Three arms turn the feed of a portable magnetic drill, and the user pushes on the end of one at a time, often in gloves. Design the grip for the arm's end.
- The arm is a 10 mm steel bar, threaded M10 over its last 21.5 mm.
- The hand pushes sideways with up to 150 N.
- The palm slides round the grip as the arm turns, so it must have no edges.
- It meets oil, cutting fluid and hot chips.
- 9,000 a year are needed.

At 9,000 a year a mould pays, and bakelite suits the place: it does not soften under hot chips or swell in oil. The grip is 43.5 mm long. It widens from a 15.5 mm foot to 26 mm and ends in a half ball of 13 mm radius, so the palm finds no edge.

The widest ring lies 30.5 mm from the foot. The mould parts there, and neither half has an undercut. A tapered core runs 35 mm deep, past the thread, so that the ball is not a solid lump that cures slowly.

The M10 thread is tapped 23.5 mm deep after moulding, longer than the arm's 21.5 mm of thread, so the bar cannot bottom in it. Above its chamfer the foot keeps 2.75 mm of wall round the thread.

The model, in CadQuery:

```python
"""Knob."""

from math import cos, radians, sin, tan
import cadquery as cq

PITCH = {10: 1.5}
ARM_D = 10
KNOB_D = 26
KNOB_FOOT_D = 15.5
KNOB_L = 30.5
KNOB_CORE = 35
KNOB_HOLE = (ARM_D, 23.5)  # tapped: diameter, depth


def drilled(d, depth):
    """Diameter and depth of the drill that goes first."""
    return d - PITCH[d], depth + 1.6 * PITCH[d]


def drill(hole):
    thread_d, thread_depth = hole
    d, depth = drilled(thread_d, thread_depth)
    return (
        cq.Workplane("XZ")
        .polyline([
            (0, -1),
            (thread_d / 2, -1),
            (thread_d / 2, thread_depth),
            (d / 2, thread_depth),
            (d / 2, depth),
            (0, depth + d / 2 * tan(radians(20))),
        ])
        .close()
        .revolve(360, (0, 0, 0), (0, 1, 0))
    )


def knob_moulding():
    r, foot = KNOB_D / 2, KNOB_FOOT_D / 2
    return (
        cq.Workplane("XZ")
        .moveTo(0, KNOB_L + r)
        .lineTo(0, KNOB_CORE)
        .lineTo(3.7, KNOB_CORE)
        .lineTo(4.2, 0)
        .lineTo(foot - 0.8, 0)
        .lineTo(foot, 0.8)
        .threePointArc((11.4, KNOB_L / 2), (r, KNOB_L))
        .threePointArc((r * cos(radians(45)), KNOB_L + r * sin(radians(45))), (0, KNOB_L + r))
        .close()
        .revolve(360, (0, 0, 0), (0, 1, 0))
    )


knob = knob_moulding().cut(drill(KNOB_HOLE))

result = knob
```
